- A 180 mm long gearmotor is bolted up by its face. This part steadies its far end, 142 mm behind the face.
- Motor there: 52 mm across, smooth, with its axis 66 mm below the underside of a cross channel.
- Channel: has two threads for M5 bolts, 42.5 and 72.5 mm ahead of the motor's axis and 17 mm toward the motor's face from the support's plane.
- The motor slides straight back by up to 9 mm when its chain is tensioned, and the support must go with it.
- A tray begins 61 mm behind the motor's first position.
- Load: about 65 N sideways from the chain, plus half of the motor's 15 N weight, with walking shocks.
- Outdoors in snow, −40 °C.
- One piece a year.

The load is small, so the part only has to stop the motor from swinging on its face. A clamp would fight any misalignment between the two ends. A plain ring with 0.25 mm of clearance all round lets the motor slide in endwise, then steadies it.

I cut it from 3 mm 5052 sheet with one bend. The ring is 72 mm across outside, which leaves nearly 10 mm of metal round the 52.5 mm hole. The web widens upward into a flange that lies under the channel and reaches forward to its two bolts.

Two slots, 5.5 mm wide with 9 mm of travel, run forward from the bolts' first position, so the ring follows the motor back. At the end of that travel its rear edge is 45 mm behind the motor's first position, still 16 mm short of the tray.

The part in FreeCAD (millimetres):

```python
"""Motor ring. Holds the motor's far end; its origin lies over the motor's axis, at the channel's underside, and its flange reaches forward under that channel.
Here +y points ahead and -x toward the motor's face; MOTOR_Y and MOTOR_CHANNEL_Y count backward from the front axle."""

import FreeCAD as App
import Part
from FreeCAD import Vector
from math import cos, radians, sin

AXLE_Z = 340
FRONT_PHASE = 176  # degrees from straight back, turning upward: a front wheel's spoke, from which the chain's angle follows
PLATE_T = 3
CLEAR = {2.5: 2.9, 3: 3.4, 4: 4.5, 5: 5.5, 8: 8.4, 12: 12.4, 16: 16.4}
CROSS_SCREW_ANGLE = 30
HUB_KEY_ANGLE = CROSS_SCREW_ANGLE + 180
RAIL = 25
RAIL_Z = AXLE_Z + 89
NUT_PAIR = 30
MOTOR_CHANNEL_Y = 95
CHAIN_WHEEL_TEETH = 42
CHAIN_CENTRES = 159.8
MOTOR_D = 52
MOTOR_X = 71
MOTOR_BOLT_X, MOTOR_FLANGE, MOTOR_RIM, TAKE_UP, SLOT_END = 54, 32, 36, 9, 6  # the motor slides back by the take-up
RAIL_TOP = RAIL_Z + RAIL
SHAFT_ANGLE = FRONT_PHASE - HUB_KEY_ANGLE
CHAIN_ANGLE = SHAFT_ANGLE + 6 * 360 / CHAIN_WHEEL_TEETH
MOTOR_Y, MOTOR_Z = CHAIN_CENTRES * cos(radians(CHAIN_ANGLE)), AXLE_Z + CHAIN_CENTRES * sin(radians(CHAIN_ANGLE))


def motor_bracket_section():
    """Flange under the cross channels, web hanging at x = 0 to PLATE_T.
    The inside radius is one thickness."""
    left, bottom = PLATE_T - MOTOR_FLANGE, MOTOR_Z - RAIL_TOP - MOTOR_RIM - 1
    centre = Vector(-PLATE_T, 0, -2 * PLATE_T)
    diagonal = Vector(cos(radians(45)), 0, sin(radians(45)))
    outer_start, outer_end = Vector(-PLATE_T, 0, 0), Vector(PLATE_T, 0, -2 * PLATE_T)
    inner_start, inner_end = Vector(0, 0, -2 * PLATE_T), Vector(-PLATE_T, 0, -PLATE_T)
    web_outer, web_inner = Vector(PLATE_T, 0, bottom), Vector(0, 0, bottom)
    flange_under, flange_top = Vector(left, 0, -PLATE_T), Vector(left, 0, 0)
    return Part.Face(Part.Wire([
        Part.LineSegment(flange_top, outer_start).toShape(),
        Part.Arc(outer_start, centre + diagonal * (2 * PLATE_T), outer_end).toShape(),
        Part.LineSegment(outer_end, web_outer).toShape(),
        Part.LineSegment(web_outer, web_inner).toShape(),
        Part.LineSegment(web_inner, inner_start).toShape(),
        Part.Arc(inner_start, centre + diagonal * PLATE_T, inner_end).toShape(),
        Part.LineSegment(inner_end, flange_under).toShape(),
        Part.LineSegment(flange_under, flange_top).toShape(),
    ]))


def slot(x, y, length, width):
    """Cutter through the flange for a slot along y; the length is between the end centres."""
    r, low, high, z = width / 2, y - length / 2, y + length / 2, 1
    a, b = Vector(x + r, low, z), Vector(x + r, high, z)
    c, d = Vector(x - r, high, z), Vector(x - r, low, z)
    face = Part.Face(Part.Wire([
        Part.LineSegment(a, b).toShape(),
        Part.Arc(b, Vector(x, high + r, z), c).toShape(),
        Part.LineSegment(c, d).toShape(),
        Part.Arc(d, Vector(x, low - r, z), a).toShape(),
    ]))
    return face.extrude(Vector(0, 0, -PLATE_T - 2))


bolts, axis = MOTOR_Y - MOTOR_CHANNEL_Y, MOTOR_Z - RAIL_TOP
end = bolts + NUT_PAIR / 2 + TAKE_UP + SLOT_END

sheet = motor_bracket_section().translated(Vector(0, -2 * end, 0)).extrude(Vector(0, 4 * end, 0))

x = -MOTOR_FLANGE
rim_back, rim_front = Vector(x, -MOTOR_RIM, axis), Vector(x, MOTOR_RIM, axis)
outline = Part.Face(Part.Wire([
    Part.LineSegment(Vector(x, -MOTOR_RIM, 1), rim_back).toShape(),
    Part.Arc(rim_back, Vector(x, 0, axis - MOTOR_RIM), rim_front).toShape(),
    Part.LineSegment(rim_front, Vector(x, end, -24)).toShape(),
    Part.LineSegment(Vector(x, end, -24), Vector(x, end, 1)).toShape(),
    Part.LineSegment(Vector(x, end, 1), Vector(x, -MOTOR_RIM, 1)).toShape(),
]))
ring = sheet.common(outline.extrude(Vector(2 * MOTOR_FLANGE, 0, 0)))

# The motor's hole is in the web only
ring = ring.cut(Part.makeCylinder(MOTOR_D / 2 + 0.25, 2 * MOTOR_FLANGE, Vector(-MOTOR_FLANGE, 0, axis), Vector(1, 0, 0)))

for side in (-1, 1):
    ring = ring.cut(slot(MOTOR_BOLT_X - MOTOR_X, bolts + TAKE_UP / 2 + side * NUT_PAIR / 2, TAKE_UP, CLEAR[5]))

result = ring.removeSplitter()
Part.show(result)
```
